Design the slide that sets the outdoor air of a wood-burning fireplace, 600 a year. It runs on the front of an upright steel plate with two ports, 50 mm wide and 58 high, centred 58 mm above the floor, 333 and 205 mm left of the centre line. Two shoulder screws stand out of that plate, 8 mm in diameter and 16 long, at a height of 97 mm, 348 mm left and 80 mm right of centre; each carries a washer and a spring that presses the slide back with 6 N. The user's end takes a silicone cap made for 18 x 3 mm bar and passes through a notch in a sill, whose rear face is 116 mm in front of the plate. The notch is 90 mm wide, from 397 to 307 mm left of centre, and open from 100 to 128 mm high. Left is open, right is shut, and a pull on the cap mustn't strain the screws. Free height is 21 to 116 mm.

An 18 mm arm in a 90 mm notch gives 72 mm of travel. With windows the size of the ports, that shift closes both: every port edge is covered by at least 5.8 mm.

The gate is one piece of 3 mm S235, laser-cut, folded once and painted. The thickness suits the cap, and one bend turns the upright slide into the horizontal arm, its top at 115 mm. Two slots 8.3 mm wide run on the screws. They are 3 mm longer than the travel needs at each end, so the arm stops on the notch and not on the screws.

Behind the sill the arm widens to 96 mm. Its shoulders stand 1 mm behind the sill and take a pull on the cap. Past the windows, the plate narrows to a 30 mm high tail that reaches the far screw. The two spring-loaded screws are 428 mm apart, which keeps the gate from tilting, and their friction holds its setting.

CAD program (FreeCAD, mm):

```python
"""Air gate. x = 0 is the centre line and z = 0 the floor; y runs to the rear, and the front of the plate with the ports is at y = 156."""

import FreeCAD as App
import Part
from FreeCAD import Vector

SILL_Y = 38
SILL_T = 2
STUD_SLOT = 8.3
BEARER_Y = 156
GATE_X, GATE_ARM, GATE_TRAVEL, GATE_Z, GATE_T = -388, 18, 72, 115, 3
PORTS_X, PORT, PORT_Z, GATE_PINS = (-333, -205), (50, 58), 58, (-348, 80)
GATE_PIN_Z = 97
DUCT_Z = 20
GATE_ROOT = 96

left, right, tail = GATE_X - GATE_ROOT / 2, PORTS_X[1] + PORT[0] / 2 + 6, GATE_PINS[1] + 15
bottom, waist, top = DUCT_Z + 3, GATE_PIN_Z - 20, GATE_Z - 8


def prism(points, direction):
    return Part.Face(Part.makePolygon(points + points[:1])).extrude(direction)


def nearest_edge(shape, point):
    return min(shape.Edges, key=lambda e: e.CenterOfMass.distanceToPoint(point))


# The arm's shoulders lie behind the sill, which takes a pull on the lever
shoulder_y = SILL_Y + SILL_T + 1
inner_y, inner_z = BEARER_Y - GATE_T, GATE_Z - GATE_T
shoulders = prism(
    [Vector(left, y, z) for y, z in (
        (BEARER_Y, top - 2), (BEARER_Y, GATE_Z), (shoulder_y, GATE_Z),
        (shoulder_y, inner_z), (inner_y, inner_z), (inner_y, top - 2),
    )],
    Vector(GATE_ROOT, 0, 0),
)
shoulders = shoulders.makeFillet(
    2 * GATE_T, [nearest_edge(shoulders, Vector(GATE_X, BEARER_Y, GATE_Z))]
)
shoulders = shoulders.makeFillet(
    GATE_T, [nearest_edge(shoulders, Vector(GATE_X, inner_y, inner_z))]
)

arm = Part.makeBox(GATE_ARM, SILL_Y, GATE_T, Vector(GATE_X - GATE_ARM / 2, 13, inner_z))

ports = []
for x in PORTS_X:
    port = Part.makeBox(
        PORT[0], GATE_T, PORT[1], Vector(x - PORT[0] / 2, inner_y, PORT_Z - PORT[1] / 2)
    )
    corners = [e for e in port.Edges if abs(e.tangentAt(e.FirstParameter).y) > 0.9]
    ports.append(port.makeFillet(5, corners))

slots = []
for pin_x in GATE_PINS:
    x, r = pin_x - GATE_TRAVEL / 2, STUD_SLOT / 2
    half = (GATE_TRAVEL + 6) / 2
    a = Vector(x - half, inner_y, GATE_PIN_Z - r)
    b = Vector(x + half, inner_y, GATE_PIN_Z - r)
    c = Vector(x + half, inner_y, GATE_PIN_Z + r)
    d = Vector(x - half, inner_y, GATE_PIN_Z + r)
    outline = Part.Wire([
        Part.LineSegment(a, b).toShape(),
        Part.Arc(b, Vector(x + half + r, inner_y, GATE_PIN_Z), c).toShape(),
        Part.LineSegment(c, d).toShape(),
        Part.Arc(d, Vector(x - half - r, inner_y, GATE_PIN_Z), a).toShape(),
    ])
    slots.append(Part.Face(outline).extrude(Vector(0, GATE_T, 0)))

plate = prism(
    [Vector(x, inner_y, z) for x, z in (
        (left, bottom), (right, bottom), (right, waist), (tail, waist), (tail, top), (left, top),
    )],
    Vector(0, GATE_T, 0),
)
plate = plate.cut(slots + ports)

result = shoulders.fuse([arm, plate]).removeSplitter()
Part.show(result)
```
